- Inside a robot's hollow links the cable bundle is held by split plastic clamps, in places no screwdriver reaches. This part lets a clamp be closed on the cables outside, drawn in with them, and then fixed from outside the link.
- Datum: middle of the part's upper face, x along the cable.
- Clamp on top: 30 mm along x, 50 across, 36 high, with two M6 × 45 screws from above at y = ±16.5.
- Link below: a flat pad, 72 mm along x and 22 or 36 across. Two M6 × 45 screws come up at x = ±25, their heads seated 35 mm below the pad's face.
- Load: tugs of the cables as the axes turn.
- 3,000 a year.

Two pairs of threads in one piece of flat bar solve it: one pair takes the clamp's screws from above, the other the link's screws from below. They lie crosswise, so neither pair gets in the other's way, and the link's threads end 7 mm outside the clamp's body.

Both screw lengths settle the thickness. The clamp's screws reach 45 − 36 = 9 mm in, the link's 45 − 35 = 10 mm. At 10 mm thick, neither sticks out on the far side, and an M6 in mild steel has one and a half diameters of thread, ample for cable tugs.

The plate is 66 mm long, 8 mm beyond the outer threads' centres and still within the 72 mm pad, and 50 mm wide like the clamp. S235 flat bar is sawn to length, drilled and tapped in a jig, and zinc-plated. There is nothing else to machine.

The part in CadQuery (millimetres):

```python
"""Clamp plate. z = 0 is its underside; the brief's datum, the middle of the upper face, lies at z = 10."""

import cadquery as cq

TRUNK_CLAMP_PITCH = 33
CLAMP_PLATE = (66, 50, 10)
CLAMP_PLATE_PITCH = 50
SCREW = 6

# clamp and link screws
clamp_screws = [(0, TRUNK_CLAMP_PITCH / 2), (0, -TRUNK_CLAMP_PITCH / 2)]
link_screws = [(CLAMP_PLATE_PITCH / 2, 0), (-CLAMP_PLATE_PITCH / 2, 0)]

plate = (
    cq.Workplane("XY")
    .box(*CLAMP_PLATE, centered=(True, True, False))
    .faces(">Z")
    .workplane(origin=(0, 0, CLAMP_PLATE[2]))
    .pushPoints(clamp_screws + link_screws)
    .hole(SCREW)
)

result = plate
```
